Design the shaft that carries a robot's tilt drive from a belt pulley, through another hollow shaft, to a reducer on the far side of the wrist. From the wrist centre, positive toward the pulley: needle bearings of 12 mm bore run directly on it at 19–29 and 114–124, a 12 mm lip seal follows at 124–127, where the hollow shaft ends, and the pulley, bored 25 mm with a 4 mm keyway, sits at 130–152. The reducer's input sleeve lies from -38 to -68.5; it has a 15-tooth internal spline of module 0.7, is held endways by the reducer, and must hold this shaft both ways. Peak torque is 19 N m at 2,600 rpm, and 400 are made a year.

The needles fix the long middle at 12 mm, ground to 11.99 and hardened where they run. Heat-treated 42CrMo4 bar takes both the hardening and the load.

The spline is 20 mm long, with a 10 mm neck behind it where the cutter runs out. That neck, 8.5 mm across, is the weakest place: 19 N m gives about 158 MPa of shear.

The neck ends in a shoulder at -38, against which the sleeve rests. The tip stops at -68, 0.5 mm inside the sleeve's end, so a washer under an M4 screw clamps the sleeve and not the shaft's tip. That holds the shaft both ways without another bearing.

At the other end a 30 mm collar begins 1 mm clear of the hollow shaft and backs the pulley. A keyway drives the pulley's 25 mm seat, and a circlip groove at 152 keeps it on.

CAD program (build123d, mm):

```python
"""Through shaft."""

import math
from typing import NamedTuple
from build123d import *

class Seat(NamedTuple):
    """A round machined face or bore that stands on its floor. No metal is cut inside `clear`; a `fit` is H7, with a lead-in."""
    floor: Plane
    d: float
    depth: float
    clear: float = 0
    fit: bool = False


class Flat(NamedTuple):
    """A pad that is faced down to its floor, or a pocket with round corners."""
    floor: Plane
    w: float
    h: float
    depth: float
    corner: float = 0


class Notch(NamedTuple):
    """A right-angled V across a face, along its x."""
    face: Plane
    length: float


class Holes(NamedTuple):
    """Holes that go in at a face: drilled, "tap"ped, "ream"ed or "spot"-faced. `sink` is a counterbore's diameter and depth, `fine` a fine thread's pitch."""
    face: Plane
    spots: list
    d: float
    depth: float
    kind: str = "drill"
    sink: tuple = ()
    fine: float = 0

    @property
    def pitch(self):
        return self.fine or PITCH[self.d]


class Round(NamedTuple):
    """A turned piece along Z from `start`: steps (diameter, end) outside and inside, and grooves (diameter, start, width)."""
    start: float
    outside: list
    inside: list = []
    grooves: list = []


class Reducer(NamedTuple):
    """A cycloidal reducer: its case seats on z = 0, the body lies below, the flange and the carrier's face above."""
    body_d: float
    body_l: float
    flange_d: float
    flange_t: float
    out_d: float
    out_z: float
    case_spots: list
    case_m: int
    out_spots: list
    out_m: int
    dowel: tuple
    bores: list
    pin_spots: list = []


def ring(count, circle, start=0.0, skip=()):
    return [(circle / 2 * cos(start + 360 * k / count), circle / 2 * sin(start + 360 * k / count)) for k in range(count) if k not in skip]


def sin(angle):
    return math.sin(math.radians(angle))


def cos(angle):
    return math.cos(math.radians(angle))


def facing(way, x=0.0, y=0.0, z=0.0, turn=0.0):
    """The plane through a point that looks along "+X", "-Y" and so on."""
    normal = Vector(*(float(way[0] + "1") * (way[1] == axis) for axis in "XYZ"))
    return Plane(Plane((x, y, z), (0, 1, 0) if way[1] == "X" else (1, 0, 0), normal).location * Rot(Z=turn))


DRAFT = 1.5
LEAD_IN = 0.5
SLIP = 0.04  # comes off a spigot
TIGHT = 0.02  # goes onto a pressed seat
SNUG = 0.012  # goes onto a ground shaft (k5), and comes off the bore of a hub that is pressed on it
PITCH = {3: 0.5, 4: 0.7, 5: 0.8, 6: 1, 8: 1.25, 10: 1.5, 12: 1.75, 16: 2}
FLAT = Reducer(160, 54, 190, 14, 135, 20, ring(16, 176, 11.25), 6, ring(12, 110, skip=(6,)), 10, ring(1, 110, 180)[0], [(30, -49), (42, -39), (30, -10), (50, 20)], ring(1, 176, 180))
SMALL = Reducer(140, 45, 170, 14, 120, 20, ring(12, 156, 15), 6, ring(6, 100, 30), 10, ring(1, 100, 180)[0], [(30, -40), (42, -30), (30, -10), (50, 20)], ring(1, 156, 180))
INPUT_PINION_D = 30
SEALS = {"Elbow input seal": (INPUT_PINION_D, 46, 8), "A4 input seal": (40, 62, 7), "Stub seal": (25, 40, 7), "Cartridge seal": (30, 42, 7), "Needle seal": (12, 16, 3)}  # shaft, seat, width
NOTCH_DEPTH = 2
BEARINGS = {"6005": (25, 47, 12), "63005": (25, 47, 16), "6009": (45, 75, 16), "6010": (50, 80, 16), "61806": (30, 42, 7), "61816": (80, 100, 10),  # bore, outside, width
            "6901": (12, 24, 6), "6703": (17, 23, 4), "6706": (30, 37, 4), "NNF 5008": (40, 68, 38)}
CHEEK_TOP = 112
CROSS_X = {"A5": -260, "A6": -190}  # where the mitre pairs turn the drives toward the belts
MITRE_TOE = 19
MITRE_BACK = 41
CARTRIDGE_END = 102
JOURNAL = BEARINGS["6005"][0] + SNUG
COLLAR = (MITRE_BACK + BEARINGS["6005"][2], CARTRIDGE_END - BEARINGS["6005"][2])
A5_SEAT, A6_SEAT = CHEEK_TOP - FLAT.out_z, 170
NOSE_BEARING_X = -152
SPLINE_MODULE, SPLINE_L, SPLINE_NECK = 0.7, 20, 10
SPLINE = {"A4": 53, "A5": 32, "A6": 15}  # teeth
SPLINE_D = {a: round(SPLINE_MODULE * (z + 2), 1) for a, z in SPLINE.items()}
NECK_D = {a: round(SPLINE_MODULE * (z - 2.5) - 0.25, 1) for a, z in SPLINE.items()}
KEY_W, KEY_L, KEY_DEPTH = 4, 16, 2.5  # DIN 6885 A, in a small size that spares the hollow shafts
PULLEY_W = 20
PULLEY_HUB = 2
PULLEY_AT = {"A5": 130, "A6": CARTRIDGE_END}
CIRCLIP = {25: (23.9, 1.2, 1.3), 40: (37.5, 1.75, 1.85)}  # DIN 471: groove, thickness, groove width
NEEDLE = (12, 16, 10)
NEEDLE_SEAT = NEEDLE[1] - TIGHT
ROD_D = NEEDLE[0] - 0.01
PULLEY_END = {a: at + PULLEY_HUB + PULLEY_W for a, at in PULLEY_AT.items()}
PULLEY_GROOVE = {a: (CIRCLIP[25][0], end, CIRCLIP[25][2]) for a, end in PULLEY_END.items()}
GEAR_KEY = (MITRE_TOE + MITRE_BACK) / 2
PULLEY_KEY = {a: end - PULLEY_W / 2 - 1 for a, end in PULLEY_END.items()}
LAND_D, STUB_LAND_D = (SEALS[name][0] - TIGHT for name in ("Cartridge seal", "Stub seal"))  # hardened and ground for a seal's lip
SEALED_NEEDLE = NEEDLE[2] + SEALS["Needle seal"][2]  # a seal follows the needles at a hollow shaft's dry end
SHAFT_NOSE = [(JOURNAL, COLLAR[0]), (LAND_D, COLLAR[1])]
CROSS_SHAFT = {a: Round(MITRE_TOE, [*SHAFT_NOSE, (JOURNAL, PULLEY_END[a] + 3)], [], [PULLEY_GROOVE[a]]) for a in CROSS_X}
HOLLOW_END = PULLEY_END["A6"] + 3
HOLLOW_SHAFT = CROSS_SHAFT["A6"]._replace(inside=[(NEEDLE_SEAT, MITRE_TOE + NEEDLE[2]), (14, HOLLOW_END - SEALED_NEEDLE), (NEEDLE_SEAT, HOLLOW_END)])
STUB_END = {"A5": 190, "A6": 294}
A5_STUB = Round(MITRE_TOE, [*SHAFT_NOSE, (JOURNAL, CARTRIDGE_END + 1), (STUB_LAND_D, CARTRIDGE_END + 18), (SPLINE_D["A5"], STUB_END["A5"])],
                [(NEEDLE_SEAT, MITRE_TOE + NEEDLE[2]), (14, STUB_END["A5"] - SEALED_NEEDLE), (NEEDLE_SEAT, STUB_END["A5"])],
                [(NECK_D["A5"], STUB_END["A5"] - SPLINE_L - SPLINE_NECK, SPLINE_NECK)])
CROSS_GAP = CROSS_X["A6"] - CROSS_X["A5"]
THRUST = (12, 26, 9)
THRUST_AT, NOSE_AT, NOSE_JOURNAL = CROSS_GAP + MITRE_TOE, CROSS_X["A6"] - NOSE_BEARING_X, BEARINGS["6901"][0] + 0.01
A6_STUB = Round(NOSE_AT - BEARINGS["6901"][2], [(NOSE_JOURNAL, NOSE_AT), (15, NOSE_AT + 3), (20, MITRE_TOE), (JOURNAL, MITRE_BACK), (30, MITRE_BACK + 3), (22, THRUST_AT - THRUST[2]),
                                                (ROD_D, STUB_END["A6"] - SPLINE_L - SPLINE_NECK), (SPLINE_D["A6"], STUB_END["A6"])], [],
                [(NECK_D["A6"], STUB_END["A6"] - SPLINE_L - SPLINE_NECK, SPLINE_NECK)])
THROUGH_GAP = 1
THROUGH_TIP = -(A5_SEAT - FLAT.body_l + SPLINE_NECK + SPLINE_L)
THROUGH_SHAFT = Round(THROUGH_TIP, [(SPLINE_D["A6"], THROUGH_TIP + SPLINE_L + SPLINE_NECK), (ROD_D, HOLLOW_END + THROUGH_GAP), (30, PULLEY_AT["A5"]), (JOURNAL, PULLEY_END["A5"] + 3)], [],
                      [(NECK_D["A6"], THROUGH_TIP + SPLINE_L, SPLINE_NECK), PULLEY_GROOVE["A5"]])
THROUGH_HOLE = Holes(facing("-Z", z=THROUGH_TIP), [(0, 0)], 4, 10, "tap")
PINION_END = A6_SEAT - SMALL.body_l + SPLINE_L
PINION_SHAFT = Round(MITRE_TOE, [*SHAFT_NOSE, (JOURNAL, CARTRIDGE_END + 1), (SPLINE_D["A6"], PINION_END)], [], [(NECK_D["A6"], PINION_END - SPLINE_L - SPLINE_NECK, SPLINE_NECK)])
WRIST_SHAFTS = {"A5 stub": (A5_STUB, [GEAR_KEY], ("A5", STUB_END["A5"] - SPLINE_L)),  # shape, keyways, spline
                "A6 stub": (A6_STUB, [GEAR_KEY], ("A6", STUB_END["A6"] - SPLINE_L)),
                "A5 cross shaft": (CROSS_SHAFT["A5"], [GEAR_KEY, PULLEY_KEY["A5"]], ()),
                "A6 cross shaft": (CROSS_SHAFT["A6"], [GEAR_KEY, PULLEY_KEY["A6"]], ()),
                "Hollow shaft": (HOLLOW_SHAFT, [GEAR_KEY, PULLEY_KEY["A6"]], ()),
                "Pinion shaft": (PINION_SHAFT, [GEAR_KEY], ("A6", PINION_END - SPLINE_L)),
                "Through shaft": (THROUGH_SHAFT, [PULLEY_KEY["A5"]], ("A6", THROUGH_TIP))}


def spun(points, at=Plane.XY):
    """A solid of revolution about a plane's z, from (radius, z) points."""
    return Solid.revolve(Face(Wire.make_polygon([at.from_local_coords((r, 0, z)) for r, z in points])), 360, Axis(at.origin, at.z_dir))


def rod(rows, at=Plane.XY):
    """A full solid of revolution through (radius, z) rows."""
    return spun([(0, rows[0][1])] * (rows[0][0] > 0) + list(rows) + [(0, rows[-1][1])] * (rows[-1][0] > 0), at)


def frame(w, h, r):
    with BuildSketch() as sketch:
        RectangleRounded(w, h, r)
    return sketch.wire()


def pad(top, w, h, height, r=12, draft=DRAFT):
    """A rounded block that widens from its top face down."""
    grow = height * math.tan(math.radians(draft))
    if not draft:
        return Solid.extrude(Face(frame(w, h, r)), (0, 0, -height)).moved(top.location)
    return Solid.extrude_taper(Face(frame(w + 2 * grow, h + 2 * grow, r + grow)), (0, 0, height), draft).moved(top.offset(-height).location)


def hole_rows(holes):
    """The (radius, z) rows of one hole; a tapped one is drilled three pitches deeper than its thread."""
    r, depth = holes.d / 2, holes.depth
    rows = [(r, -depth), (r, 0)]
    if holes.kind == "tap":
        rows = [(r - holes.pitch / 2, -depth - 3 * holes.pitch), (r - holes.pitch / 2, -depth)] + rows
    if holes.kind == "ream":
        rows = [(r - 0.1, -depth - 1), (r - 0.1, -depth)] + rows
    if holes.sink:
        rows = rows[:-1] + [(r, -holes.sink[1]), (holes.sink[0] / 2, -holes.sink[1]), (holes.sink[0] / 2, 0)]
    return rows


def machine(*features):
    """Cuts seats, flats, notches and holes from the part that is being built."""
    cuts = []
    for f in features:
        if isinstance(f, Seat):
            mouth = [(f.d / 2, f.depth - LEAD_IN), (f.d / 2 + LEAD_IN, f.depth)] if f.fit else [(f.d / 2, f.depth)]
            cuts.append(rod([(f.d / 2, 0), *mouth], f.floor))
        elif isinstance(f, Notch):
            vee = Face(Wire.make_polygon([(-f.length / 2, y, abs(y) - NOTCH_DEPTH) for y in (-NOTCH_DEPTH - 1, 0, NOTCH_DEPTH + 1)]))
            cuts.append(f.face * Solid.extrude(vee, (f.length, 0, 0)))
        elif isinstance(f, Flat) and f.corner:
            cuts.append(pad(f.floor.offset(f.depth), f.w, f.h, f.depth, f.corner, 0))
        elif isinstance(f, Flat):
            cuts.append(Solid.make_box(f.w, f.h, f.depth, Plane(f.floor.location * Pos(-f.w / 2, -f.h / 2))))
        else:
            cuts += [rod(hole_rows(f), Plane(f.face.location * Pos(*spot))) for spot in f.spots]
    add(cuts, mode=Mode.SUBTRACT)


def stepped(start, steps, way):
    """The (radius, z) line of turned steps, outside (way 1) or inside (-1), with a lead-in on each edge that stands out."""
    line, z = [], start
    for k, (d, end) in enumerate(steps):
        r = d / 2
        rises = [max(0, way * (r - steps[j][0] / 2)) if 0 <= j < len(steps) else LEAD_IN for j in (k - 1, k + 1)]
        lead = [rise if rise < 1.8 * LEAD_IN else LEAD_IN for rise in rises]
        line += [(r - way * lead[0], z), (r, z + lead[0]), (r, end - lead[1]), (r - way * lead[1], end)]
        z = end
    return [p for k, p in enumerate(line) if k == 0 or math.dist(p, line[k - 1]) > 1e-6]


def turn(piece):
    """Adds a turned shape to the part that is being built."""
    end = piece.outside[-1][1]
    inside = stepped(piece.start, piece.inside, -1) if piece.inside else [(0, piece.start), (0, end)]
    add(spun(stepped(piece.start, piece.outside, 1) + inside[::-1]))
    for d, z, w in piece.grooves:
        top = next(step for step, to in piece.outside if to >= z + w) / 2
        add(spun([(d / 2, z), (top, z), (top, z + w), (d / 2, z + w)]), mode=Mode.SUBTRACT)


def tooth(module, teeth, thinner=0.0):
    """One flank of an involute tooth, as (radius, degrees from the tooth's middle), root to tip."""
    pitch, base = module * teeth / 2, module * teeth / 2 * cos(20)
    involute = lambda r: math.tan(a := math.acos(min(base / r, 1))) - a
    return [(r, math.degrees((math.pi * module / 2 - thinner) / (2 * pitch) + involute(pitch) - involute(r))) for r in (pitch + module * k for k in (-1.25, -0.5, 0.25, 1))]


def spline(axis, play=0.0):
    """The outline of a splined end; with play, that of its sleeve."""
    count, flank = SPLINE[axis], tooth(SPLINE_MODULE, SPLINE[axis], -2 * play)
    return [((r + 2 * play) * cos(360 * k / count + a), (r + 2 * play) * sin(360 * k / count + a)) for k in range(count) for r, a in [(r, -a) for r, a in flank] + flank[::-1]]


def cut_spline(axis, start, sleeve=False, length=SPLINE_L):
    """Cuts the teeth of a splined end, or of its sleeve, into the part that is being built."""
    with BuildSketch(Plane.XY.offset(start)) as gaps:
        if sleeve:
            Polygon(*spline(axis, SLIP), align=None)
        else:
            Circle(SPLINE_D[axis] / 2 + 1)
            Polygon(*spline(axis), align=None, mode=Mode.SUBTRACT)
    extrude(gaps.sketch, amount=length, dir=(0, 0, 1), mode=Mode.SUBTRACT)


def cut_keyways(d, *middles):
    """Cuts DIN 6885 keyways on the +x side of the part that is being built."""
    with BuildSketch(facing("+X", d / 2 - KEY_DEPTH)) as slots:
        with Locations([(0, z) for z in middles]):
            SlotOverall(KEY_L, KEY_W, rotation=90)
    extrude(slots.sketch, amount=KEY_W, mode=Mode.SUBTRACT)


name = "Through shaft"

piece, keys, splined = WRIST_SHAFTS[name]
with BuildPart() as shaft:
    turn(piece)
    cut_keyways(JOURNAL, *keys)
    if splined:
        cut_spline(*splined)
    if piece is THROUGH_SHAFT:
        machine(THROUGH_HOLE)

result = shaft.part
```
